Left half of a toy's gear case. Depth d is from the seam, heights from the crankshaft, y forward from the shafts.

- Crankshaft: 3 mm, 75 rpm, greased, leaving the case; its crank starts at d 12.7. A leg held in mid-stroke loads the crank pin, at d 25, with 25 N.
- Gear pins: 2 x 24 mm, centred on the seam, at 11.45, 22.9 and 32.85. The gears end at d 8.2, 8.8 and 8.85. The largest are 18.7 mm across, on the crankshaft and the first pin.
- Motor: upright, shaft down, front face at 45.85; 20.1 mm across, 15.1 over its flats, 25 long, boss 6.1 x 1.6. On its upper end stand a 6.1 x 1.5 boss and two terminals, 3 high, at y ±6.6. It mustn't turn.
- Right half: 4.4 mm bosses enter 1 mm at height −15.1, and at 45, y ±14.9. Screws 2.2 x 6.5 from this side.
- Chest posts: faces at y 11.4, d 16.2, heights 13 and 31; same screws, from behind.
- Legs pass at d 19.8; more than 7 mm behind the shafts, at d 13.5.
- 200,000 yearly.

The crankshaft and gear pins lie across the seam, so a half shell with holes along the pull can locate the whole train. One injection mould then sets every centre distance.

I check whether ABS can be the bearing itself. 25 N on the crank pin becomes about 42 N at the near bush. Over 3 x 3.5 mm that is 4 MPa, at only 12 mm/s. Greased ABS bears this, so there are no separate bushes. The bore is 3.12 mm and the bush ends at d 12.5, clear of the crank.

The gear pins sit in sockets that end 12.35 mm from the seam, with 0.35 mm spare for their length tolerance. Small bosses outside cover them, so the wall can stay 1.4 mm. The inside is 9 mm deep, with a low pad at the first pin to limit that gear's float.

Two ribs lie on the motor's flat and stop it turning; half a collar holds its boss. The lugs for the chest are open forks, which mould without a slide and forgive small errors sideways.

CAD program (CadQuery, mm):

```python
"""Gearbox left."""

import math
import cadquery as cq

WALL = 1.4
RIB = 1.2
DRAFT = 1.2
PLAY = 0.2  # between mouldings that nest or run on each other
LEAD = 0.4  # lead-in at the mouth of a bore or socket
SMALL_CLEAR, SMALL_BOSS = 2.5, 4.4  # at the seam and at the chest posts
SEAT = 1.5  # plastic under a screw's head
SPIGOT = 1.0  # each boss enters the other half by this much, and locates it
MODULE = 0.5
PINION_TEETH = 10
SECOND_TEETH = 30
THIRD_TEETH = 36
OUTPUT_TEETH = 36
CRANK_Z = 95
BUSH_PLAY = 0.12
CENTRE_PLAY = -0.05  # the tooth force takes up the bores' play and parts the gears; the last mesh then keeps a contact ratio of 1.18
THIRD_Z = CRANK_Z + MODULE * (PINION_TEETH + OUTPUT_TEETH) / 2 + CENTRE_PLAY
SECOND_Z = THIRD_Z + MODULE * (PINION_TEETH + THIRD_TEETH) / 2 + CENTRE_PLAY
CROWN_Z = SECOND_Z + MODULE * (PINION_TEETH + SECOND_TEETH) / 2 + CENTRE_PLAY
MOTOR_Z = CROWN_Z + 13
CROWN_X = (-4.1, -2.85, 4, 8.85)
SECOND_X = (0.8, 3.2, 8.8)
THIRD_X = (-2.2, 5.8, 8.2)
PIN_D, PIN_LONG, PIN_END = 2, 24, 0.35  # ISO 2338; the room at each end takes a pin that is 0.5 long
CASE_HALF, CASE_DEPTH, CASE_FOOT = 10.25, 9, CRANK_Z - 10.5  # inside
CASE_SCREWS = [(0, CASE_FOOT - 4.6), (14.9, 140), (-14.9, 140)]
CASE_LUG_X, CASE_LUG_Z, CASE_LUG_Y, CASE_LUG = 16.2, (108, 126), -11.4, 2
CASE_BEARING = 12.5  # where the crankshaft's bushes end
SHAFT_D = 3
MOTOR_FLATS = 15.1
MOTOR_BODY = 25
MOTOR_BOSS = 6.1
MOTOR_BOSS_H = 1.6


def tan(degrees):
    return math.tan(math.radians(degrees))


def traced(outline, inset):
    """The corners of a counterclockwise outline, with each side moved inward by inset."""
    normals = []
    for (x0, z0), (x1, z1) in zip(outline, outline[1:] + outline[:1]):
        long = math.hypot(x1 - x0, z1 - z0)
        normals.append(((z0 - z1) / long, (x1 - x0) / long))
    out = []
    for (x, z), a, b in zip(outline, normals[-1:] + normals, normals):
        share = inset / (1 + a[0] * b[0] + a[1] * b[1])
        out.append((x + (a[0] + b[0]) * share, z + (a[1] + b[1]) * share))
    return out


def prism(outline, start, end, inset=0.0, draft=DRAFT):
    """An outline drawn from one depth to another; it has its size less inset at the start, and narrows by the draft."""
    return (
        cq.Workplane("XZ", origin=(0, -start, 0))
        .polyline(traced(outline, inset)).close()
        .workplane(offset=end - start)
        .polyline(traced(outline, inset + (end - start) * tan(draft))).close()
        .loft(ruled=True)
    )


def box(x0, x1, z0, z1):
    return [(x0, z0), (x1, z0), (x1, z1), (x0, z1)]


def cone(x, z, d, start, end, draft=0.8):
    """A round post or hole along the pull, d across at the start; it narrows by the draft (or widens, if that is negative)."""
    long = end - start
    solid = cq.Solid.makeCone(d / 2, d / 2 - long * tan(draft), long, cq.Vector(x, -start, z), cq.Vector(0, -1, 0))
    return cq.Workplane(obj=solid)


def turned(profile, x, z):
    """A solid of revolution about the pull at x, z from (radius, depth) points."""
    return (
        cq.Workplane("XY", origin=(x, 0, z))
        .polyline([(r, -h) for r, h in profile]).close()
        .revolve(360, (0, 0, 0), (0, 1, 0))
    )


def socket(x, z, d, mouth, floor, draft=0.55, lead=LEAD):
    """A blind hole for a pin's end, d across at its floor, with a lead-in at its mouth."""
    r = d / 2 + (floor - mouth - lead) * tan(draft)
    return turned([(0, mouth - 1), (r + lead, mouth - 1), (r + lead, mouth), (r, mouth + lead), (d / 2, floor), (0, floor)], x, z)


# x runs backward from the shafts, so the brief's y is -x here; depth runs from the seam toward -y; the crankshaft lies at z = 95.
top, deep = MOTOR_Z + MOTOR_BODY + PLAY, CASE_DEPTH
inside = [
    (4.4, CASE_FOOT), (CASE_HALF, CASE_FOOT + 6), (CASE_HALF, top),
    (-CASE_HALF, top), (-CASE_HALF, CASE_FOOT + 6), (-4.4, CASE_FOOT),
]
lobe = SPIGOT + SEAT

skin = prism(inside, 0, deep + WALL, -WALL - 0.1, 0.6)
for x, z in CASE_SCREWS:
    skin = skin.union(cone(x, z, 7.6, 0, lobe, 1))
skin = skin.union(cone(0, CRANK_Z, SHAFT_D + 3, deep, CASE_BEARING, 1))
for z in (THIRD_Z, SECOND_Z, CROWN_Z):
    skin = skin.union(cone(0, z, 5.4, deep, PIN_LONG / 2 + PIN_END + RIB, 1))
for z in CASE_LUG_Z:  # forked lugs for the screws into the chest
    x = CASE_LUG_Y
    fork = (
        cq.Workplane("YZ", origin=(x - 1, 0, 0))
        .center(-CASE_LUG_X - 2, z)
        .slot2D(4 + SMALL_CLEAR, SMALL_CLEAR)
        .extrude(CASE_LUG + 2)
    )
    lug = prism(box(x, x + CASE_LUG, z - 3.7, z + 3.7), deep + 0.4, CASE_LUG_X + 2.6, -0.04, 0.55)
    skin = skin.union(lug.cut(fork))

ends = [min(x[-1] + PLAY, deep) for x in (THIRD_X, SECOND_X, CROWN_X)]
shafts = list(zip((THIRD_Z, SECOND_Z, CROWN_Z), ends))

# the hollow, less the posts and ribs that stand in it
room = prism(inside, 0, deep, -0.1, 0.6)
for z, end in shafts:
    if end < deep:
        room = room.cut(cone(0, z, 4.4, end, deep + 1, -0.7))
room = room.cut(prism(box(-12, 12, MOTOR_Z - MOTOR_BOSS_H, MOTOR_Z), -1, deep + 1, 0.09, -0.55))
for z in (MOTOR_Z + 4, MOTOR_Z + 16):
    room = room.cut(prism(box(-12, 12, z, z + RIB), MOTOR_FLATS / 2 + 0.05, deep + 1, 0, 0))

shell = skin.cut(room)

# cuts from the parting side
for z, end in shafts:
    shell = shell.cut(socket(0, z, PIN_D + 0.02, end, PIN_LONG / 2 + PIN_END, lead=0.3))
shell = shell.cut(socket(0, CRANK_Z, SHAFT_D + BUSH_PLAY, deep, CASE_BEARING + 1, 0, 0.3))
shell = shell.cut(prism(box(-8, 8, top - 1, top + 3), -1, 3.6))
shell = shell.cut(cq.Workplane("XY", origin=(0, 0, MOTOR_Z - 3)).circle(MOTOR_BOSS / 2 + 0.05).extrude(4))

bore = SMALL_BOSS / 2 + 0.1
for x, z in CASE_SCREWS:
    shell = shell.cut(turned([
        (0, -1), (bore + LEAD, -1), (bore + LEAD, 0), (bore, LEAD), (bore, SPIGOT),
        (SMALL_CLEAR / 2, SPIGOT), (SMALL_CLEAR / 2, SPIGOT + SEAT + 0.5), (0, SPIGOT + SEAT + 0.5),
    ], x, z))

result = shell
```
